The fingers of our plate gripper end above the plate's foot. A part under each must carry two rubber pads down to where the plate can be held.

Datum: midway between the two threads in the finger's sole; x along the finger, y toward the plate, z up, in mm.

- Finger: 8 thick, centred on y 0. The sole is flat from 12.5 ahead to 14.4 behind. M3 threads, 6 deep, at x ±5.5.
- Pads: 8 long, 5 high, 3.5 thick, bonded on, centred at x ±9. Their gripping faces lie at y 9.5 and their lower edges at z -12.
- The deck under the plate is at z -13.

Grip is up to 44 N a finger. The part must not twist on the finger. 1,200 a year, wiped with alcohol.

The pads fix the gripping side: a flat face at y 6, down to z -12. The block is therefore 12 mm wide and 28 mm long, which gives both pads full backing and ends 0.4 mm short of the finger's bend. It is milled from 6061 and left bare.

Two screws in clearance holes would let it twist a little. So the top has two lips, 1.5 mm high and 2 mm thick, that straddle the finger with 0.03 mm of play in all.

Nothing may touch the deck, so the M3 screws come from below in counterbores 5 mm deep, and their heads lie 2 mm inside the sole. That leaves 7 mm of metal under them and 5 mm of a 12 mm screw in the finger.

The grip acts 9.5 mm below the joint: 44 x 9.5 = 418 N mm. Over half the finger's thickness that is 105 N, shared by two screws.

The part in OpenSCAD (millimetres):

```openscad
// Finger tip.

$fn = 96;
eps = 0.01;

fit = 0.03;
clear_m3 = 3.4;
head_m3 = 5.5;

finger_t = 8;

tip_length = 28;
tip_wide = 12;
tip_high = 12;
tip_lip = 1.5;
tip_holes = 11;
tip_sink = 5;
tip_round = 1;

// A hole down from z = 0.
module drilled(d, depth) {
    translate([0, 0, -depth])
        cylinder(d = d, h = depth + eps);
}

module counterbored(sink, depth) {
    drilled(clear_m3, depth + eps);
    drilled(head_m3 + 0.5, sink);
}

module tip_outline() {
    offset(r = tip_round)
        square([tip_length - 2 * tip_round, tip_wide - 2 * tip_round], center = true);
}

module finger_tip() {
    difference() {
        translate([0, 0, -tip_high])
            linear_extrude(tip_high + tip_lip)
                tip_outline();

        // it straddles the finger
        translate([-tip_length / 2 - eps, -(finger_t + fit) / 2, 0])
            cube([tip_length + 2 * eps, finger_t + fit, tip_lip + eps]);

        for (side = [-1, 1])
            translate([side * tip_holes / 2, 0, -tip_high])
                rotate([180, 0, 0])
                    counterbored(tip_sink, tip_high);
    }
}

finger_tip();
```
